A 13.5 kg battery slides into a robot from the front, onto a connector at its rear. This part keeps it there and comes off at every battery change. Heights are from the base plate's top.

- The battery is 260 mm wide and 205 high. A foam pad, 100 x 140 x 10 mm, is glued to this part with its middle at 95 mm, and must be squeezed by 3 mm.
- Base plate: 8 mm thick, with two slots 30.2 mm long and 6.2 wide, centred 40 mm each side of the middle. They reach 4 mm ahead of the face of the lip below.
- Steel hood over the battery: its front lip is 120 mm wide, 7 mm ahead of the battery, with M4 nuts at ±45 mm, 224 high.
- Load: 22 N forward in the hardest braking, plus the pad's push.
- Ahead, 8 mm is free from the lip's face.
- One mechanic, hand tools. 300 a year.

A mechanic should undo as few screws as possible, so the lower end has none. Two toes, 29 mm long and 6 deep, drop into the base plate's slots, and two M4 screws hold the top to the hood's lip. The slots are wider than the sheet, so the strap can be tilted in. The toes stop short of the plate's underside.

It is a flat piece of S235, laser cut and powder coated, with no bends. The powder, about 0.08 mm on each face, would make a 30 mm toe 30.16 mm long and leave it 0.04 mm of play in its slot, less than the laser's tolerance, so it could jam. The toes are therefore cut 29 mm long: coated, each measures 29.16 mm and has 1.04 mm of play. Mounted on the lip's face, it stands 7 mm from the battery. The 10 mm pad is then squeezed by the 3 mm it needs.

The strap is 120 mm wide, like the lip, and 4 mm thick, as far as the slots reach ahead of the lip's face. Between toes and screws it spans 224 mm. 22 N at the pad's middle bends it by about 0.04 mm. The pad pushes harder: a soft foam that gives 0.01 N/mm² at this squeeze presses with 140 N over its 14,000 mm². Together they bend the strap by about 0.27 mm, so the pad keeps about 2.7 of its 3 mm while the robot brakes. That loss is less than the thickness of such foam varies, but a foam several times stiffer would cost too much squeeze, so the pad must be a soft one. The top corners are rounded by 5 mm.

The model, in CadQuery:

```python
"""Battery strap, drawn lying flat: y is the height above the base plate's top, and z = 0 is the face that lies on the hood's lip."""

import cadquery as cq


def pair(x, y):
    return [(-x, y), (x, y)]


CLEAR = {3: 3.4, 4: 4.5, 5: 5.5, 6: 6.6, 8: 9, 10: 11}
TAB_L = 29  # 1.2 shorter than its slot, for the powder and the laser's tolerance
TAB_H = 6
STRAP_TABS = (-40, 40)
BATTERY = (260, 150, 205)
HOOD_T = 3
HOOD_LIP = 24
HOOD_H = BATTERY[2] + 2 + HOOD_T
STRAP_T = 4
STRAP_W = 120
STRAP_SCREWS = pair(45, HOOD_H + 14)


def tabs(centres, y=0):
    """The points that tabs add to a lower edge which runs toward +x."""
    return [p for c in centres for p in ((c - TAB_L / 2, y), (c - TAB_L / 2, y - TAB_H), (c + TAB_L / 2, y - TAB_H), (c + TAB_L / 2, y))]


half, top = STRAP_W / 2, HOOD_H + HOOD_LIP
result = (
    cq.Workplane("XY")
    .polyline([(-half, 0), *tabs(STRAP_TABS), (half, 0), (half, top), (-half, top)])
    .close()
    .extrude(STRAP_T)
    .edges("|Z")
    .edges(">Y")
    .fillet(5)
    .faces(">Z")
    .workplane(origin=(0, 0, 0))
    .pushPoints(STRAP_SCREWS)
    .hole(CLEAR[4])
)
```
